- Magnet body of a spring-applied holding brake. Its coil pulls a flat armature, 100 mm across with a 39 mm bore, back against the springs.
- Six springs, 8 mm outside and 14.25 mm long as fitted, push the armature with 600 N in all. The armature stands 0.25 mm off the core's face.
- Coil: ring 62 mm inside, 82 outside, 13 long; 24 V, 24 W. Its leads leave at the back, at radius 36 mm and 120°.
- A 36 mm hub turns through the middle.
- Back: sits on a bracket pilot 56 mm across and 2 mm high; M4 screws at radius 45.5 mm, at 30, 150 and 270°.
- Front: M4 screws at radius 45.5 mm, at 0, 120 and 240°, hold the rest of the brake.
- Room: housing bore 111 mm, length 22 mm.
- Dry, hot surroundings, about 100 °C. 3,000 a year.

The body is a flux path first, so it is soft steel, S235, turned from bar to 100 mm diameter and 19 mm long.

The coil groove runs from 61 to 83 mm diameter and 14 mm deep, which leaves 0.5 mm round the coil for potting. For 600 N these poles need about 1.15 mWb. The narrowest steel, 3.75 mm between the groove's corner and the pilot recess, has 2π × 29.25 × 3.75 = 690 mm² and runs at 1.7 T. That is near saturation, so release is to be tested.

The springs go inside the coil, on a 25 mm radius, in pockets 8.5 mm wide and 14 mm deep. Outside it they would compete with the screws for an 8.5 mm ring. The 39 mm bore clears the hub by 1.5 mm.

Front and back threads share one radius, 30° apart, in blind holes nearly 9 mm deep. The recess for the pilot is 2.2 mm deep, so the core seats on its flat back. A 5 mm hole lets the leads out of the groove.

The model, in CadQuery:

```python
"""Brake core."""

from math import cos, radians, sin
import cadquery as cq

PITCH = {3: 0.5, 4: 0.7, 5: 0.8, 6: 1.0, 8: 1.25, 10: 1.5}
BOSS_D = 56
BOSS_IN = 2
BRAKE_D, BRAKE_BORE, BRAKE_CORE_L = 100, 39, 19
COIL_R = (30.5, 41.5)
COIL_DEPTH = 14
SPRING_R, SPRINGS, SPRING_POCKET = 25, 6, (8.5, 14)
BRAKE_SCREW_R, BRAKE_MOUNT_ANGLES, SPACER_ANGLES = 45.5, (30, 150, 270), (0, 120, 240)
COIL_LEAD_D = 5
COIL_LEAD_ANGLE = 120


def polar(radius, angle):
    return radius * cos(radians(angle)), radius * sin(radians(angle))


def pattern(radius, angles):
    return [polar(radius, angle) for angle in angles]


def drill_depth(thread, depth):
    """How deep the tap drill's full diameter goes under a blind thread."""
    return depth + 2 * PITCH[thread]


COIL_LEAD_AT = polar(sum(COIL_R) / 2, COIL_LEAD_ANGLE)
BRAKE_OUTSIDE = [(BRAKE_D / 2 - 0.5, 0), (BRAKE_D / 2, 0.5), (BRAKE_D / 2, BRAKE_CORE_L - 0.5), (BRAKE_D / 2 - 0.5, BRAKE_CORE_L)]
BRAKE_INSIDE = [(BOSS_D / 2 + 0.4, BRAKE_CORE_L), (BOSS_D / 2, BRAKE_CORE_L - 0.4), (BOSS_D / 2, BRAKE_CORE_L - BOSS_IN - 0.2), (BRAKE_BORE / 2, BRAKE_CORE_L - BOSS_IN - 0.2), (BRAKE_BORE / 2, 0)]
SPRING_PLACES = pattern(SPRING_R, range(0, 360, 360 // SPRINGS))
BRAKE_TAP = 7.5

bottom = cq.Workplane("XY")
top = cq.Workplane("XY", origin=(0, 0, BRAKE_CORE_L))

core = (
    cq.Workplane("XZ")
    .polyline([*BRAKE_OUTSIDE, *BRAKE_INSIDE])
    .close()
    .revolve(360, (0, 0, 0), (0, 1, 0))
)

# coil groove, spring pockets and coil lead, from the bottom face
core = (
    core.copyWorkplane(bottom)
    .circle(COIL_R[1])
    .circle(COIL_R[0])
    .cutBlind(COIL_DEPTH)
    .copyWorkplane(bottom)
    .pushPoints(SPRING_PLACES)
    .circle(SPRING_POCKET[0] / 2)
    .cutBlind(SPRING_POCKET[1])
    .copyWorkplane(bottom)
    .pushPoints([COIL_LEAD_AT])
    .circle(COIL_LEAD_D / 2)
    .cutBlind(BRAKE_CORE_L)
)

# M4 threads: spacers in the bottom face, mounting screws in the top face
for plane, angles, way in ((bottom, SPACER_ANGLES, 1), (top, BRAKE_MOUNT_ANGLES, -1)):
    places = pattern(BRAKE_SCREW_R, angles)
    core = (
        core.copyWorkplane(plane)
        .pushPoints(places)
        .circle(4 / 2)
        .cutBlind(way * BRAKE_TAP)
        .copyWorkplane(plane)
        .pushPoints(places)
        .circle((4 - PITCH[4]) / 2)
        .cutBlind(way * drill_depth(4, BRAKE_TAP))
    )

result = core
```
